Design the right-handed propeller of a small ducted underwater thruster that pushes equally often both ways.

Datum: the rotor's flat end face, on the axis; plus points to the duct's exit.
- The rotor is 36 mm across and reaches from 0 to -23.5 mm, with a 1.2 mm chamfer at 0. The part fits over it.
- In the end face, on a 10 mm radius: two M2.5 threads opposite each other, and two 4 mm water holes a quarter turn away.
- Fixed hubs of 41 mm diameter begin at +3.5 and -24.5 mm; the flow should pass smoothly from one to the other. The hub at +3.5 mm is hollow, 36.6 mm wide inside at its mouth, and has room for screw heads.
- Duct bore: at least 92 mm.
- 45 N at 3,000 rpm, from a motor rated at 0.4 N m.
- Sea water with sand and weed.

Yearly need: 400.

Four hundred a year of a twisted shape points to injection moulding. Polycarbonate is tough enough for sand and the odd stone.

Three blades of 90 mm diameter leave at least 1 mm to the duct. A pitch of 63 mm moves water at up to 3.15 m/s at 3,000 rpm. I estimate 0.35 N m for 45 N, to be tested. Both faces of each blade curve alike, so thrust is similar either way.

The blades widen from root to tip, to about 45 mm along the rim. A third of the rim is 94 mm, so they don't overlap and the mould can open straight along the axis. They thin from about 3 mm at the hub to 1.8 mm at the tip, with 0.7 mm edges that fill and don't chip. A blade's 15 N, acting about 16 mm out from the hub, makes some 13 MPa at the root. A sharp corner there would multiply that stress, and polycarbonate cracks from such corners when the load keeps reversing. So both faces of each blade run into the hub with a radius of at least 1 mm. It stops about 1 mm short of the blade's edges, where the blade is thinnest and the bending stress is under half.

The hub is a cup over the rotor, as wide as the 41 mm neighbours and 1 mm clear of each. Its inner corner is rounded 1.2 mm to match the rotor's chamfer. Two screws hold it, their heads turning inside the hollow hub, and two holes continue the water passages.

At the exit end the cup's outer corner is rounded only 0.5 mm, to stay flush with the fixed hub. An even wall round the corner would take a 3.6 mm radius, which would leave a groove about that deep in the flow's way.

The part in CadQuery (millimetres):

```python
"""Propeller right. The brief's datum, the rotor's end face, lies at z = -17.5 here; z = 0 is the duct's exit."""

import math
import cadquery as cq

CLEAR = {2: 2.4, 2.5: 2.9, 3: 3.4, 4: 4.5, 5: 5.5, 6: 6.6, 8: 8.2, 10: 10.2}  # clearance holes; 8 and 10 are for sealed fittings


def ring(radius, count, start=0):
    return [(radius * math.cos(a := math.radians(start + k * 360 / count)), radius * math.sin(a)) for k in range(count)]


DUCT_L = 55
HUB_R = 20.5
ROTOR_D = 36
ROTOR_TOP = -17.5
ROTOR_END = -41
ROTOR_VENT_D = 4
HUB_EDGE, HUB_FILLET = 0.5, 1.2  # the propeller's cup is nearly sharp outside, flush with the fixed hub; inside it is rounded by half its wall, and a chamfer of that size on the rotor base clears it
PROP_R, PROP_TOP, PROP_SCREW_R, BLADES, BLADE_Z, BLADE_LAND = 45, -15, 10, 3, -29, 0.7
PROP_PITCH = 63  # 45 N for 0.35 N m at 3000 rpm
ROOT_R = 1.6  # in a plane through the axis; square to the slanting blade it is at least 1
BLADE = [(r, chord, chord * PROP_PITCH / (2 * math.pi * r), thick) for r, chord, thick in ((16, 9, 3.2), (26, 13.5, 2.8), (36, 19.5, 2.3), (46, 25, 1.8))]

BLADE_PLACES = [360 / BLADES * (k + 0.5) for k in range(BLADES)]


def blade_section(radius, chord, rise, thick):
    """A two-way foil with a land at each edge."""
    lead, trail, land = BLADE_Z + rise, BLADE_Z - rise, BLADE_LAND / 2
    belly = thick / 2 * math.hypot(chord, rise) / chord
    return (
        cq.Workplane("YZ", origin=(radius, 0, 0))
        .moveTo(chord, lead + land)
        .threePointArc((0, BLADE_Z + belly), (-chord, trail + land))
        .lineTo(-chord, trail - land)
        .threePointArc((0, BLADE_Z - belly), (chord, lead - land))
        .close()
        .val()
    )


def blade_foot(angle):
    """A blade's root in the half plane at that angle: rounded into the hub, and tapering into the blade within 3 mm."""
    slant = math.tan(math.radians(angle))
    middle, half = BLADE_Z + PROP_PITCH * slant / (2 * math.pi), 1.85 - 4.67 * slant ** 2  # 0.15 outside the blade's faces
    skin = lambda z: HUB_R + 0.05 - abs(z - BLADE_Z) / 60  # just below the hub's drafted surface
    corners = []
    for k in (1, -1):
        face, end = middle + k * half, middle + k * (half + 2)
        corners += [(HUB_R - 2, 0, end), (skin(end), 0, end), (skin(face), 0, face), (HUB_R + 3, 0, face - 0.5 * k)][::k]
    outline = cq.Wire.makePolygon(corners, close=True)
    roots = [v for v in outline.Vertices() if abs(abs(v.Z - middle) - half) < 1e-4]
    return outline.fillet2D(ROOT_R, roots).rotate(cq.Vector(0, 0, 0), cq.Vector(0, 0, 1), angle)


hand = 1

blade = (
    cq.Workplane(obj=cq.Solid.makeLoft([blade_section(*row) for row in BLADE]))
    .union(cq.Workplane(obj=cq.Solid.makeLoft([blade_foot(13 * k) for k in range(-2, 3)])))
    .intersect(cq.Workplane().cylinder(2 * DUCT_L, PROP_R))
    .cut(cq.Workplane().cylinder(2 * DUCT_L, HUB_R - 1))
)

propeller = (
    cq.Workplane("XZ")
    .polyline([(0, PROP_TOP), (HUB_R - 0.1, PROP_TOP), (HUB_R + 0.1, BLADE_Z), (HUB_R - 0.1, ROTOR_END),
               (ROTOR_D / 2 + 0.35, ROTOR_END), (ROTOR_D / 2 + 0.05, ROTOR_TOP), (0, ROTOR_TOP)])
    .close()
    .revolve(360, (0, 0, 0), (0, 1, 0))
    .faces(">Z").edges().fillet(HUB_EDGE)
    .edges(cq.selectors.NearestToPointSelector((0, 0, ROTOR_TOP))).fillet(HUB_FILLET)
)
for place in BLADE_PLACES:
    propeller = propeller.union(blade.rotate((0, 0, 0), (0, 0, 1), place))
propeller = (
    propeller.faces(">Z").workplane(origin=(0, 0, PROP_TOP))
    .pushPoints(ring(PROP_SCREW_R, 2, 90)).hole(CLEAR[2.5])
    .pushPoints(ring(PROP_SCREW_R, 2)).hole(ROTOR_VENT_D)
)
if hand < 0:
    propeller = propeller.mirror("XZ")

result = propeller
```
